This is the body of a geared motor that turns a running robot's waist or hip; six are needed a year. All depths are from the front of its output bearing, taken at full width. The body holds this bearing's outer ring, 106 mm across and 8 mm wide, but up to 0.12 mm narrow. It also holds a fixed ring gear, 99.9 mm across, from 14 to 26 mm, with eight M4 threads and four 4 mm dowels on a 92 mm circle. A stator 106 mm across lies from 32 to 56 mm, with windings 4 mm beyond each end. A rear lid closes the body at 62 mm. The planets, 80.4 mm across, go in from the front. Eight M4 screws on a 114 mm circle run through from a front retainer to the lid. Two M3 screws at each end, on a 113 mm circle, hold the retainer and the lid until the long screws draw the motor onto its seat. The output gives 180 N m at its peak, and the ring gear holds 171 of it. The motor's heat must leave through this body.

Bearing, ring gear and stator must share one axis, so the body is turned, from 7075, which also carries heat well. It is 122 mm across.

A lip 3.7 mm thick separates bearing and gear. Its 81 mm bore lets the planets pass with 0.3 mm a side. The ring gear is screwed to the lip from the front, and the dowels take its torque: 171 / 0.046 / 4 = 930 N each.

The front face stands 0.15 mm behind the bearing's. The retainer therefore always clamps the bearing before it meets the housing, even with the narrowest ring.

Sixteen grooves, 4 mm deep, leave cooling ribs outside. At their floor there is still 4 mm of wall round the stator. The eight long screws run under ribs, midway between grooves, because a hole under a groove would break out.

CAD program (CadQuery, mm):

```python
"""Medium housing. z = 0 is the front of a full-width bearing, and depths run toward -z."""

import cadquery as cq

BOND = 0.06  # play for adhesive
PRESS = 0.02
NIP = 0.15  # the gap under what clamps a crossed roller bearing's ring, which may be 0.12 under its width
LEAD = 0.4  # lead-in chamfer
PITCH = {2.5: 0.45, 3: 0.5, 4: 0.7, 5: 0.8, 6: 1, 8: 1.25}
CORE = {2.5: 2.05, 3: 2.5, 4: 3.3, 5: 4.2, 6: 5, 8: 6.8}  # tap drills
CLEAR = {2.5: 2.9, 3: 3.4, 4: 4.5, 5: 5.5, 6: 6.6, 8: 9}
SUNK_HEAD = 2.24  # ISO 10642, in diameters
MAIN_BEARING = (90, 106, 8)  # full-complement crossed roller bearing CRBS 908 V, static rating 17 kN: bore, outside, width
LIP_Z = -10.3
STEP_Z = -14
COLLAR_Z = -26.5  # the end of the fixed ring's seat
FIXED_RING_D, FIXED_RING_BOLTS, LIP_BORE = 100, 92, 81
DRUM = dict(d=122, back=-62, ribs=16, flute=4, bolts=114, screws=8, first=22.5)
FLUTE_R = 10.5
MOTOR = dict(d=106, front=-32)
RETAINER_SCREWS = LID_SCREWS = 113  # bolt circle, two screws each


def level(z):
    return cq.Workplane("XY", origin=(0, 0, z))


def tapped(body, plane, d, m, depth):
    """Two blind threads, and the tap drill's run-out under them."""
    places = body.copyWorkplane(plane).polarArray(d / 2, 0, 360, 2)
    body = places.hole(m, depth)
    places = body.copyWorkplane(plane).polarArray(d / 2, 0, 360, 2)
    return places.hole(CORE[m], depth + 2 * PITCH[m])


def make_medium_housing():
    r, bore, seat_r = DRUM["d"] / 2, (MOTOR["d"] + BOND) / 2, MAIN_BEARING[1] / 2
    section = [
        (seat_r, -NIP),
        (r, -NIP),
        (r, DRUM["back"]),
        (bore, DRUM["back"]),
        (bore, MOTOR["front"]),
        (bore - 1.5, MOTOR["front"]),
        (bore - 1.5, COLLAR_Z),
        (FIXED_RING_D / 2 + LEAD, COLLAR_Z),
        (FIXED_RING_D / 2, COLLAR_Z + LEAD),
        (FIXED_RING_D / 2, STEP_Z),
        (LIP_BORE / 2, STEP_Z),
        (LIP_BORE / 2, LIP_Z),
        (seat_r - 1.8, LIP_Z),
        (seat_r - 1.8, -MAIN_BEARING[2]),
        (seat_r, -MAIN_BEARING[2]),
    ]
    housing = (
        cq.Workplane("XZ")
        .polyline(section)
        .close()
        .revolve(360, (0, 0), (0, 1))
        .faces(">Z or <Z")
        .edges()
        .chamfer(LEAD)
    )

    # The grooves between the drum's cooling ribs
    housing = housing.cut(
        level(0)
        .polarArray(r + FLUTE_R - DRUM["flute"], DRUM["first"] + 180 / DRUM["ribs"], 360, DRUM["ribs"])
        .circle(FLUTE_R)
        .extrude(DRUM["back"])
    )

    # Drum bolts
    housing = (
        housing.copyWorkplane(level(0))
        .polarArray(DRUM["bolts"] / 2, DRUM["first"], 360, DRUM["screws"])
        .hole(CLEAR[4])
    )

    # Fixed ring: countersunk screws, then reamed dowel holes with their lead-in
    housing = (
        housing.copyWorkplane(level(LIP_Z))
        .polarArray(FIXED_RING_BOLTS / 2, 0, 360, 8)
        .cskHole(CLEAR[4], SUNK_HEAD * 4, 90, 4)
    )
    housing = (
        housing.copyWorkplane(level(LIP_Z))
        .polarArray(FIXED_RING_BOLTS / 2, 22.5, 360, 4)
        .cskHole(4 - PRESS, 4 - PRESS + 2 * LEAD, 90, LIP_Z - STEP_Z)
    )

    # Retainer screws in front, lid screws at the back
    back = cq.Workplane(cq.Plane((0, 0, DRUM["back"]), (1, 0, 0), (0, 0, -1)))
    housing = tapped(housing, level(-NIP), RETAINER_SCREWS, 3, 7)
    return tapped(housing, back, LID_SCREWS, 3, 7)


result = make_medium_housing()
```
